- Keeps rain and fingers off three greased gears on the head of a robot's leg.
- Datum: the steel head plate's top and the steering axis, with y pointing outboard.
- The plate reaches 219 mm to either side and starts at y = 25 mm.
- Four posts with M6 threads end 23 mm above the plate, at 163 mm to either side, y = 38 and 124 mm.
- The steering bearing, 260 mm across, stands on the axis and turns against the head.
- Gears and nuts reach 20 mm above the plate. Outboard, a sliding cover rises to 13 mm below the plate's top, with its face at y = 230 mm.
- Inboard, an upright sheet apron at y = 23 to 25 mm closes the gears' room, up to 23 mm above the plate. The lid can stay open on that side.
- Room: the arm's hood sweeps past 32 mm above the plate; a shroud ends 39 mm below it.
- Sun, hosing, −30 to +45 °C. No load but a hand's.
- 400 a year.

The space between gears and passing hood is only 12 mm, so the cover must be a shallow, thin shell. ASA stands sunlight, and 3 mm sheet thermoformed over one simple tool suits 400 a year.

The lid rests on the posts with its inside at 23 mm. Its top is then at 26 mm, and low screw heads still pass under the hood. The rim hangs to 35 mm below the plate, 4 mm above the shroud, and overlaps the sliding cover's top.

The walls lean by about 6°, and sloping facets join them to the top with 10 mm radii. The shell leaves the tool easily and sheds water.

An arc of 133 mm radius is routed out round the bearing, for 3 mm of clearance. All four screw holes are 8 mm, because plastic moves more than the steel below.

The farthest posts stand 337 mm apart, and their two holes leave M6 screws 1.0 + 1.0 = 2 mm. Fitted at 20 °C, ASA shrinks about 1.4 mm more than steel at −30 °C, and grows about 1.7 mm more when the sun heats the lid to 75 °C. One close hole of 6.6 mm would fix the lid, but leave only 0.3 + 1.0 = 1.3 mm. Without it the lid can shift by 1 mm, and the bearing still has 2 mm of clearance. The holes are centred on the posts at fitting, which also keeps the lid's edge off the apron, 0.5 mm away.

The part in CadQuery (millimetres):

```python
"""Crown lid. Heights count from the floor under the robot: the head plate's top is at z = 863."""

import cadquery as cq

UP = (0, 0, 1)


def grid(xs, ys):
    return [(x, y) for x in xs for y in ys]


def both(v):
    return (-v, v)


RING_D = 260
SKIN = 3
SKIN_R = 10
LID_Z, LID_TOP, LID_NECK_R = 828, 889, RING_D / 2 + 3
LID = [((0, 0, LID_TOP), UP), ((0, 239, LID_Z), (0, 1, 0.1)), ((0, 218, LID_TOP), (0, 1, 0.6)),
       *[facet for s in both(1) for facet in (((s * 230, 0, LID_Z), (s, 0, 0.1)), ((s * 230, 200, LID_Z), (s, 1, 0.7)), ((s * 178, 0, LID_TOP), (s * 0.38, 0, 1)))]]
LID_POSTS = grid(both(163), (38, 124))
COVER_HOLE = 8  # lets the plastic grow and shrink round an M6 screw
CROWN_FRONT = 25


def inner_edge(e):
    """True for an edge that does not lie on the outside of the starting block."""
    c = e.Center()
    return max(abs(c.x), abs(c.y), abs(c.z - 750) - 200) < 449


def faceted(facets, inset=0, radius=SKIN_R):
    """The body that a cover's facets close, with rounded edges; it runs on where the cover is open."""
    body = cq.Workplane("XY", origin=(0, 0, 750)).box(900, 900, 1300)
    for point, normal in facets:
        beyond = (
            cq.Workplane(cq.Plane(origin=point, normal=normal))
            .workplane(offset=-inset)
            .rect(4000, 4000)
            .extrude(2000)
        )
        body = body.cut(beyond)
    return body.edges().filter(inner_edge).fillet(radius - inset)


lid = faceted(LID).cut(faceted(LID, SKIN))

# what lies behind the crown's front and above the lid's lower edge
lid = lid.intersect(
    cq.Workplane("XY", origin=(0, CROWN_FRONT + 0.5, LID_Z))
    .box(900, 400, 100, centered=(True, False, False))
)

neck = cq.Workplane("XY", origin=(0, 0, LID_Z)).circle(LID_NECK_R).extrude(LID_TOP - LID_Z)
lid = lid.cut(neck)

# a close hole would leave too little play across the lid
holes = (
    cq.Workplane("XY", origin=(0, 0, LID_TOP))
    .pushPoints(LID_POSTS)
    .circle(COVER_HOLE / 2)
    .extrude(-SKIN)
)
result = lid.cut(holes)
```
